We need the bottom bar for the gated side of a hen run, 5,000 a year. It lies on the ground, outdoors.

Take the front end of the side frame as datum. The frame is 747 mm long and 33 mm thick, and corner blocks occupy 44 mm at each end. Their spigots, 17.3 x 27.8 mm and 22 mm long, enter the bar centred 11.25 mm above the ground and mid-thickness.

An upright stands on the bar and carries the gate's hinges. It is located by a 10 mm peg, 13 mm long, pointing down at 308.75 mm from the datum and mid-thickness. Forward of the upright, welded mesh of 0.9 mm wire, two wires thick at its crossings, enters the top edge by up to 10.5 mm. A gate stop is cemented to the inner face from 577 to 697 mm, over the top 13 mm. The gate may be pushed against it with 100 N.

Wet ground rules out anything that rots, so I extrude the bar in rigid PVC and saw it to 659 mm, the length left between the corner blocks. It is 33 mm square with 2.5 mm walls, and the spigots fit its main chamber with 0.1 mm a side for cement.

The top edge carries a slit 2.4 mm wide, which passes the mesh's 1.8 mm crossings, and 11 mm deep. Below its lips it widens to 3.6 mm, so adhesive locks round the edge wire.

The peg hole is 10.2 mm across and 13 mm deep. It passes through the top wall and then the web under the slit, so the peg is held at two levels and can't rock as it would in one thin wall. A jig sets its place from the sawn end.

The flat inner face gives the stop its cemented seat. Under the gate the slit stays open and will need rinsing.

The part in CadQuery (millimetres):

```python
"""Gate sill.

x runs forward from the middle of the bar, y up from the ground, z outward from the inner face.
The front end of the side frame, the brief's datum, is at x = 373.5.
"""

import cadquery as cq

SIDES = (1, -1)  # outer and inner flank of the slit
PEN_L = 780
PLAY = 0.2
WALL = 2.5
BAR = 33
ARM = 44
SIDE_W = PEN_L - BAR
SLIT, SLIT_DEEP, SLIT_WALL = 2.4, 11, 2  # takes the edge of the mesh, two wires thick
FLARE, KEY_AT, KEY_W = 0.6, 3, 3.6  # the slit widens behind its lips: adhesive is run in, and sets as a key round the edge wire
PEG_D = 10
BOND = 0.1
SPIGOT_W = BAR - WALL - SLIT_DEEP - SLIT_WALL - 2 * BOND
SPIGOT_AT = WALL + BOND + SPIGOT_W / 2
MULLION_Y = 353


def run(u0, u1, v0, v1, length):
    """A length of rectangular profile along x, about its middle."""
    return (
        cq.Workplane("XY")
        .box(length, u1 - u0, v1 - v0, centered=(True, False, False))
        .translate((0, u0, v0))
    )


def bar(length):
    flank = [(0, SLIT / 2 + FLARE), (FLARE, SLIT / 2), (KEY_AT, SLIT / 2), (KEY_AT, KEY_W / 2), (SLIT_DEEP, KEY_W / 2)]
    slit = (
        cq.Workplane("YZ")
        .polyline([(BAR - deep, BAR / 2 + side * half) for side in SIDES for deep, half in flank[::side]])
        .close()
        .extrude(length / 2, both=True)
    )
    back = BAR - SLIT_DEEP - SLIT_WALL
    return (
        run(0, BAR, 0, BAR, length)
        .edges("|X")
        .fillet(1)
        .cut(run(WALL, BAR - WALL, WALL, BAR - WALL, length))
        .union(run(back, BAR, (BAR - KEY_W) / 2 - SLIT_WALL, (BAR + KEY_W) / 2 + SLIT_WALL, length))
        .union(run(back, BAR - SLIT_DEEP, 1, BAR - 1, length))  # web under the slit, holds the peg's tip
        .cut(slit)
    )


middle = BAR + SIDE_W / 2
peg_hole = (
    cq.Workplane("XZ", origin=(middle - (MULLION_Y - SPIGOT_AT), BAR, BAR / 2))
    .circle((PEG_D + PLAY) / 2)
    .extrude(SLIT_DEEP + SLIT_WALL)
)
rail = bar(SIDE_W - 2 * ARM).cut(peg_hole)

result = rail
```
